Two 1.6 mm wires and a 3.4 mm connector must cross a greased gearbox without touching anything that turns. They run along the floor below y -2.5, from a cable entry at lower left to a window at (14.2, -5).

Origin: screw axis on the floor; heights rise from it, in mm. Seen from the motor's side, through the floor, x runs right and y up.
- Pinion, radius 3.95, at (-35, 0): height 0.1 to 5.1.
- Wheel, radius 12.05, at (-20.5, 3.7): 0.7 to 4.7.
- Washer, radius 8, on the axis: 2.0 to 3.6.
- Wheel, radius 10.4, at (-31.3, -6.7): 5.7 to 10.2, above a 6.2 mm boss 5.5 high. The cable's cores drop past its lower left side.
- Walls: 17.7 from the line between screw and motor axes at the rim, 11.5 high; they lean in 2° toward the floor, to 17.4 at 3.7 high.
- Dowel boss, taller than the guard, at (-13.5, -15.5): radius 3.3 at 3.7 high, and joined to the wall below it.
- Cast pad: 3.7 high at (-20, -14.4).

Up to 65 °C plus motor heat. 20,000 a year.

The guard is a roof over the wires with fences down to the floor. The pad sets the roof's underside at 3.7 mm, which clears the 3.4 mm connector. At 1.2 mm thick the roof still leaves 0.8 mm under the upper wheel.

Fences 1.1 mm thick follow the pinion, the lower wheel and the washer at 0.6 mm, and stop 0.2 mm above the floor, too little for a wire to slip under. A skirt rises 5.8 mm round 70° of the upper wheel, where the cable's cores come down. A slot clears the upper wheel's boss. The edge is drawn 0.5 mm inside the walls and the dowel boss as they are at the rim; their lean leaves 0.2 mm at the roof's underside.

One 2.2 mm tapping screw into the pad holds it. Glass-filled PBT stays stiff when warm and stands grease. All fences point one way and the skirt the other, so a plain two-part mould makes it.

The part in CadQuery (millimetres):

```python
"""Wire guard. The wires cross the gearbox between its roof and the floor; its skirt keeps the cable's cores off the upper wheel.

X and Y are the brief's. Z = 0 is the roof's upper face, 4.9 above the floor, and Z runs down toward the floor.
"""

from math import cos, radians, sin, sqrt
import cadquery as cq

MOTOR_OFFSET = 35
MOTOR_AXIS = (-MOTOR_OFFSET, 0)
CASE_R = 20
CASE_WALL = 2.3
CASE_FLOOR = 3.5
SEAM = 22
BODY_H = 15
CASE_FRONT = SEAM + BODY_H
DOWEL = (-13.5, -15.5)
DOWEL_BOSS_R = 3
STAGES = [(0.5, 13, 47, 0.4), (0.5, 20, 40, 0.2), (0.6, 14, 36, 0.25), (0.8, 12, 40, 0.35)]
CENTRES = [m * (pinion + wheel) / 2 for m, pinion, wheel, _ in STAGES]
MAIN_PIN_X = -(CENTRES[3] ** 2 - CENTRES[0] ** 2 + MOTOR_OFFSET ** 2) / (2 * MOTOR_OFFSET)
MAIN_PIN = (MAIN_PIN_X, sqrt(CENTRES[3] ** 2 - MAIN_PIN_X ** 2))
SIDE_PIN_ANGLE = 224
SIDE_PIN = (MAIN_PIN[0] + CENTRES[1] * cos(radians(SIDE_PIN_ANGLE)), MAIN_PIN[1] + CENTRES[1] * sin(radians(SIDE_PIN_ANGLE)))
SIDE_PIN_SEAT = 28
GUARD, GUARD_T = SIDE_PIN_SEAT + 0.6, 1.2
GUARD_FENCE_T, GUARD_SKIRT_H, GUARD_SKIRT_ENDS, GUARD_SLOT_W = 1.1, 5.8, (165, 235), 6.8
GUARD_GAP, GUARD_PLAY = 0.6, 0.5  # to gears and washer; to the opening of the gear room
GUARD_TOP, GUARD_END = -2.5, 7  # its edges toward the motor's axis and toward the wire window
GUARD_SCREW = (-20, -14.4)
GUARD_SCREW_HOLE = 2.4
THRUST_D = 16


def polar(radius, angle, centre=(0, 0)):
    return (centre[0] + radius * cos(radians(angle)), centre[1] + radius * sin(radians(angle)))


def tip_radius(stage, wheel=True):
    module, small, large, shift = STAGES[stage]
    return module * (large / 2 + 1 - shift if wheel else small / 2 + 1 + shift)


def gear_room(wall=CASE_WALL, dowel_r=DOWEL_BOSS_R, corner_r=1.6):
    """The opening of the gearbox on the guard's side, less its dowel boss."""
    x, y = DOWEL
    side = CASE_R - wall
    return (
        cq.Workplane("XY")
        .moveTo(GUARD_END, 0)
        .lineTo(GUARD_END, -side)
        .lineTo(x + dowel_r + corner_r, -side)
        .tangentArcPoint((x + dowel_r, corner_r - side), relative=False)
        .lineTo(x + dowel_r, y)
        .tangentArcPoint((x - dowel_r, y), relative=False)
        .lineTo(x - dowel_r, corner_r - side)
        .tangentArcPoint((x - dowel_r - corner_r, -side), relative=False)
        .lineTo(MOTOR_AXIS[0], -side)
        .tangentArcPoint((MOTOR_AXIS[0] - side, 0), relative=False)
        .close()
    )


GUARD_SKIRT_R = tip_radius(1) + GUARD_GAP + GUARD_FENCE_T
GUARD_FENCES = [(MOTOR_AXIS, tip_radius(0, wheel=False) + GUARD_GAP), (MAIN_PIN, tip_radius(0) + GUARD_GAP), ((0, 0), THRUST_D / 2 + GUARD_GAP)]


def trimmed(sketch):
    """A sketch cut back to the guard's edges, the gears, the washer and the side pin's slot."""
    sketch.push([(GUARD_END - 3 * CASE_R, GUARD_TOP - CASE_R / 2)]).rect(6 * CASE_R, CASE_R, mode="i").reset()
    for centre, radius in GUARD_FENCES:
        sketch.push([centre]).circle(radius, mode="s").reset()
    sketch.push([(SIDE_PIN[0], SIDE_PIN[1] / 2)]).slot(-SIDE_PIN[1], GUARD_SLOT_W, 90, mode="s").reset()
    return sketch.clean()


roof = trimmed(
    cq.Sketch()
    .push([SIDE_PIN])
    .circle(GUARD_SKIRT_R)
    .reset()
    .push([((SIDE_PIN[0] + GUARD_END) / 2, -CASE_R / 2)])
    .rect(GUARD_END - SIDE_PIN[0], CASE_R)
    .reset()
    .clean()
)

fences = cq.Sketch()
for centre, radius in GUARD_FENCES:
    fences.push([centre]).circle(radius + GUARD_FENCE_T).reset()
fences = trimmed(fences.clean())

skirt = (
    cq.Sketch()
    .circle(GUARD_SKIRT_R)
    .circle(GUARD_SKIRT_R - GUARD_FENCE_T, mode="s")
    .polygon([(0, 0), *[polar(CASE_R, angle) for angle in GUARD_SKIRT_ENDS], (0, 0)], mode="i")
)

guard = (
    cq.Workplane("XY")
    .placeSketch(roof)
    .extrude(GUARD_T)
    .intersect(gear_room(CASE_WALL + GUARD_PLAY, DOWEL_BOSS_R + GUARD_PLAY).extrude(GUARD_T))
    .union(
        cq.Workplane("XY", origin=(0, 0, GUARD_T))
        .placeSketch(fences)
        .extrude(CASE_FRONT - CASE_FLOOR - GUARD - 0.2 - GUARD_T, taper=1)
    )
    .union(
        cq.Workplane("XY", origin=(*SIDE_PIN, 0))
        .placeSketch(skirt)
        .extrude(-GUARD_SKIRT_H, taper=1)
    )
    .cut(cq.Workplane("XY").pushPoints([GUARD_SCREW]).circle(GUARD_SCREW_HOLE / 2).extrude(GUARD_T))
)

result = guard
```
